Cells pass the lasers of a benchtop cytometer inside a quartz capillary. This part holds the capillary, wraps the sample in sheath liquid and lets the light in and out.

Datum: sample axis and base plate, x along the beam, which runs 27 mm high.

- Capillary: 2 mm outside, 0.2 mm bore, 15.5 mm long, from 20 mm up.
- Probe body, from below: 9.9 mm nose, conical from 5.5 to 10.5 mm height; O-ring of 1.5 mm cord at 3 mm in a 7.6 mm groove. Its probe ends at 14 mm.
- Focusing lens: 6 mm, flat face at x = -8.65.
- Three 1/4-28 flat-bottom fittings: sheath and bubble purge behind, waste on top.
- Light leaves at 50 and 130 degrees either side, and at 0 and 90 degrees.
- Base: M3 threads at (0, ±12.5); the part is turned slightly to align it, by a lever with two 2 mm pins that enter its top at (-11, ±5.5).
- A light cover slips over it, with an M3 screw on top at x = -10.

Detectors begin 18 mm out, the beam tube 15.3 mm behind. Pressure reaches 50 kPa; detergent and dilute bleach flush it. 600 a year.

PEEK stands the detergent and the short bleach flushes, and it can be milled and drilled to close seats, so the cell is one black PEEK block on a round foot.

The probe's seat is 10 mm wide. That leaves the O-ring (10 - 7.6) / 2 = 1.2 mm, a squeeze of 20%. Sheath enters at 8 mm height, round the probe's nose. A 60 degree cone then narrows the flow to a 0.58 mm mouth under the capillary. The purge port opens into this cone, where bubbles collect.

The capillary drops into a 2.05 mm bore from above and stands on a shoulder. Nozzle and bore are cut from opposite ends, so they may be 0.1 mm out of line; the effect is to be tested.

Four 5.5 mm windows face the fluorescence detectors and two of 2.5 mm the scatter detectors. The material left between them keeps loads off the glass. The lens has a 6.1 mm seat in the back face.

The foot is 34 mm wide, inside the detectors' 18 mm radius. Its 3.8 mm holes round M3 screws let the cell turn about 1.8 degrees each way.

CAD program (FreeCAD, mm):

```python
"""Flow cell."""

import math
import FreeCAD as App
import Part
from FreeCAD import Vector

UP = Vector(0, 0, 1)
DOWN = Vector(0, 0, -1)
FORE = Vector(1, 0, 0)
PITCH = {2.5: 0.45, 3: 0.5, 4: 0.7, 5: 0.8, 6: 1, 6.35: 0.907, 12: 1}
BEAM = 27
FOOT_T = 5
CELL_D, CELL_BACK, CELL_H, CELL_W, CELL_R, WINDOW_D, SCATTER_WINDOW = 34, -15, 44, 16, 4.5, 5.5, 2.5
CELL_SCREWS, ALIGN_HOLE = [(0, -12.5), (0, 12.5)], 3.8  # the cell turns in wide holes, to bring the laser light onto the sample
CELL_JIG = [(-11, -5.5), (-11, 5.5)]
JIG_D = 2
JIG_DEEP = 4
HOOD_R = 17.6
HOOD_W = 38
HOOD_SCREW = (-10, 0)
PORT_D, PORT_DEEP, PORT_THREAD, PORT_Z = 6.35, 8, 6.6, (8, 17.5)  # 1/4-28 with a flat floor
CAPILLARY_D = 2
CAPILLARY_Z = 20
LENS_X = -8.65
SEAT_D = 10
LEAD_IN = 11
SEAT_DEEP = 8.5
NOZZLE_D, NOZZLE_Z, CONE = 9.5, CAPILLARY_Z + 0.5, math.cos(math.radians(30))  # a cone of 60 degrees is CONE times as deep as wide
DETECTOR_ANGLES = (-130, -50, 50, 130)
FOOT_TAP = 7.5
SMALL_SEAT = 6.1


def radial(angle):
    """The level direction at that angle from the x axis."""
    a = math.radians(angle)
    return Vector(math.cos(a), math.sin(a), 0)


def rod(d, deep, start, way):
    return Part.makeCylinder(d / 2, deep, start, way)


def drilled(d, deep, start, way):
    """A blind hole that ends in the drill's point."""
    tip = Part.makeCone(d / 2, 0, 0.3 * d, start + way * deep, way)
    return rod(d, deep, start, way).fuse(tip)


def tapped(d, deep, start, way):
    return [rod(d, deep, start, way), drilled(d - PITCH[d], deep + 3 * PITCH[d], start, way)]


def port(start, way):
    return [rod(PORT_D, PORT_THREAD, start, way), rod(5.5, PORT_DEEP, start, way)]


BACK_PORTS = [Vector(CELL_BACK, 0, z) for z in PORT_Z]  # sheath, purge
TOP_PORT = Vector(0, 0, CELL_H)  # waste
CELL_LENS = Vector(CELL_BACK, 0, BEAM)
CENTRE = Vector(0, 0, BEAM)

# foot and body
foot = Part.makeCylinder(CELL_D / 2, FOOT_T)
foot = foot.cut(Part.makeBox(CELL_D, 2 * CELL_D, FOOT_T, Vector(CELL_BACK - CELL_D, -CELL_D, 0)))
cell = Part.makeBox(CELL_W / 2 - CELL_BACK, CELL_W, CELL_H, Vector(CELL_BACK, -CELL_W / 2, 0))
corners = [e for e in cell.Edges if e.BoundBox.ZLength > 1 and e.CenterOfMass.x > 0]
cell = cell.makeFillet(CELL_R, corners)
body = foot.fuse(cell).removeSplitter()

# the capillary stands on this shoulder, and is bonded behind it
cuts = [rod(CAPILLARY_D + 0.05, CELL_H - CAPILLARY_Z, Vector(0, 0, CAPILLARY_Z), UP)]

# the posts between the windows keep loads off the capillary
for a in DETECTOR_ANGLES[:2]:  # each runs on through the window across from it
    cuts.append(rod(WINDOW_D, 2 * HOOD_R, CENTRE + radial(a) * HOOD_R, radial(a) * -1))
for a in (0, 90):
    cuts.append(drilled(SCATTER_WINDOW, HOOD_R, CENTRE + radial(a) * (HOOD_W / 2), radial(a) * -1))

# screws and jig pins
for x, y in CELL_SCREWS:
    cuts.append(rod(ALIGN_HOLE, FOOT_T, Vector(x, y, 0), UP))
cuts += tapped(3, FOOT_TAP, Vector(*HOOD_SCREW, CELL_H), DOWN)
for x, y in CELL_JIG:
    cuts.append(drilled(JIG_D, JIG_DEEP, Vector(x, y, CELL_H), DOWN))

# probe seat, and a nozzle that narrows to the capillary's mouth
nozzle_start = NOZZLE_Z - NOZZLE_D * CONE
cuts.append(rod(SEAT_D, SEAT_DEEP, Vector(0, 0, 0), UP))
cuts.append(drilled(SEAT_D - 0.2, nozzle_start, Vector(0, 0, 0), UP))
cuts.append(Part.makeCone(NOZZLE_D / 2, 0, NOZZLE_D * CONE, Vector(0, 0, nozzle_start)))
cuts.append(Part.makeCone(LEAD_IN / 2, 0, LEAD_IN * CONE))  # leads the O-ring in

# ports
for start in BACK_PORTS:
    cuts += port(start, FORE)
    cuts.append(drilled(1.5, -CELL_BACK - 0.5, start, FORE))
cuts += port(TOP_PORT, DOWN)

# lens seat
cuts.append(rod(SMALL_SEAT, LENS_X - CELL_BACK, CELL_LENS, FORE))
cuts.append(drilled(4.5, -CELL_BACK - 1, CELL_LENS, FORE))

for tool in cuts:
    body = body.cut(tool)

result = body.removeSplitter()
Part.show(result)
```
